We need a round holder that carries a motor's shaft seal and clamps its front bearing; 2,000 a year.

Take the bearing's front face as datum, with forward positive. The holder sits in a 104 mm bore of a cast-iron bracket, which runs from 0.3 mm behind the datum to 13 mm in front, and must not stand out of it. It may press only on the bearing's outer ring, from 70 to 80 mm across. A circlip 50 mm across turns with the shaft and reaches 1.75 mm forward.

The seal is 40 x 55 x 7 and is changed from the front. The bracket has three 4.5 mm holes on a 92 mm circle for M4 screws from behind; they reach 6.1 mm past the datum.

A spring pushes the bearing forward with 120 N. Water must not pass round the holder, which warms by about 60 K.

A356 is gravity die cast with drafted pockets, then turned from both sides. The disc is 12 mm thick, so its front lies 1 mm inside the bore.

Aluminium outgrows the iron by about 0.07 mm across 104 mm over 60 K. The rim is therefore 0.08 mm under the bore, so it doesn't jam when warm. An O-ring groove in the rim, 1.5 mm deep from the bore, closes that gap.

The seal's bore is 55 mm and 7.3 mm deep, open to the front, and ends at a shoulder bored to 53 mm, which clears the circlip. At the back a relief of 70 mm, 1.5 mm deep, keeps the face off everything but the outer ring.

Three arc pockets, 6 mm deep, halve the thickness between the seal and the rim. The blind M4 threads stand in line with the lands between them, so no screw hole opens to the wet side.

CAD program (CadQuery, mm):

```python
"""Seal holder. Its front lies on z = 0 and z runs to the rear, so the bearing's front face is at z = 12."""

import math
import cadquery as cq

LEAD_IN = 0.5
SLIP = 0.08  # comes off a spigot that is put in by hand
COARSE = {3: 0.5, 4: 0.7, 5: 0.8, 6: 1, 8: 1.25, 10: 1.5}  # ISO 261 pitches
FRONT_BEARING_AT = 10
ORING_DEPTH = 1.5
ORING_WIDTH = 2.7
FRONT_HUB_END = 33
CAST_DRAFT = 5
HOLDER_D, HOLDER_AT = 104, -2
HOLDER_T = FRONT_BEARING_AT - HOLDER_AT
HOLDER_POCKETS = dict(inner=70, outer=89, land=13, count=3, corner=2)
HOLDER_POCKET_DEPTH = 6
HOLDER_PCD, HOLDER_SCREWS, HOLDER_THREAD, HOLDER_SCREW = 92, HOLDER_POCKETS["count"], 4, 30
HOLDER_RING_AT = 7
SEAL, SEAL_DEPTH = (40, 55, 7), 7.3
SEAL_SHOULDER_D, HOLDER_RELIEF_D, HOLDER_RELIEF = 53, 70, 1.5
LOCK_WASHERS = {3: (3.1, 6.2, 0.8), 4: (4.1, 7.6, 0.9), 5: (5.1, 9.2, 1.2), 6: (6.1, 11.8, 1.6)}  # DIN 127 B
GRIP = {
    "holder": HOLDER_SCREW - LOCK_WASHERS[4][2] - (FRONT_HUB_END - FRONT_BEARING_AT),
}


def tan(degrees):
    return math.tan(math.radians(degrees))


def tap_depths(thread, grip):
    """Depths of thread and of tap drill for a screw that goes grip deep."""
    threaded = math.ceil(10 * (grip + 1.5 * COARSE[thread]) + 0.5) / 10
    return threaded, math.ceil(10 * (threaded + 1.5 * COARSE[thread]) + 0.5) / 10


def tapped_hole(thread, grip):
    """A blind tapped hole, down from z = 0, that ends in a 140 degree drill point."""
    threaded, drilled = tap_depths(thread, grip)
    core = thread - COARSE[thread]
    return (
        cq.Workplane("XZ")
        .polyline([
            (0, 0),
            (thread / 2, 0),
            (thread / 2, -threaded),
            (core / 2, -threaded),
            (core / 2, -drilled),
            (0, -drilled - core / 2 * tan(20)),
        ])
        .close()
        .revolve(360, (0, 0, 0), (0, 1, 0))
    )


def cast_pockets(depth, floor_radius, inner, outer, land, count, corner):
    """A ring of drafted pockets that go in along z from z = 0, with a land on +x."""
    mouths = (
        cq.Sketch()
        .circle(outer / 2)
        .circle(inner / 2, mode="s")
        .parray(outer / 2, 0, 360, count)
        .rect(outer, land, mode="s")
        .reset()
        .vertices()
        .fillet(corner)
        .reset()
    )
    return (
        cq.Workplane("XY")
        .placeSketch(mouths)
        .extrude(depth, taper=CAST_DRAFT)
        .faces(">Z")
        .edges()
        .fillet(floor_radius)
    )


def ring_groove(floor, start, end, outside):
    return (
        cq.Workplane("XY", origin=(0, 0, start))
        .circle(outside / 2)
        .circle(floor / 2)
        .extrude(end - start)
    )


def holder_pockets():
    return cast_pockets(HOLDER_POCKET_DEPTH, 1, **HOLDER_POCKETS)


HOLDER_GROOVE = (HOLDER_D - 2 * ORING_DEPTH, HOLDER_RING_AT, HOLDER_RING_AT + ORING_WIDTH)

seal_bore = cq.Workplane("XY").circle(SEAL[1] / 2).extrude(SEAL_DEPTH)
relief = (
    cq.Workplane("XY", origin=(0, 0, HOLDER_T - HOLDER_RELIEF))
    .circle(HOLDER_RELIEF_D / 2)
    .extrude(HOLDER_RELIEF)
)
screw_hole = tapped_hole(HOLDER_THREAD, GRIP["holder"]).val()
screw_holes = (
    cq.Workplane("XY", origin=(0, 0, HOLDER_T))
    .polarArray(HOLDER_PCD / 2, 0, 360, HOLDER_SCREWS)
    .eachpoint(lambda loc: screw_hole.moved(loc), True)
)

holder = (
    cq.Workplane("XY")
    .circle((HOLDER_D - SLIP) / 2)
    .circle(SEAL_SHOULDER_D / 2)
    .extrude(HOLDER_T)
    .faces("<Z")
    .edges(cq.selectors.RadiusNthSelector(-1))
    .chamfer(0.7)
    .faces(">Z")
    .edges(cq.selectors.RadiusNthSelector(-1))
    .chamfer(LEAD_IN)
    .cut(seal_bore)
    .faces("<Z")
    .edges(cq.selectors.RadiusNthSelector(0))
    .chamfer(LEAD_IN)
    .cut(relief)
    .cut(holder_pockets())
    .cut(ring_groove(*HOLDER_GROOVE, HOLDER_D))
    .cut(screw_holes)
)

result = holder
```
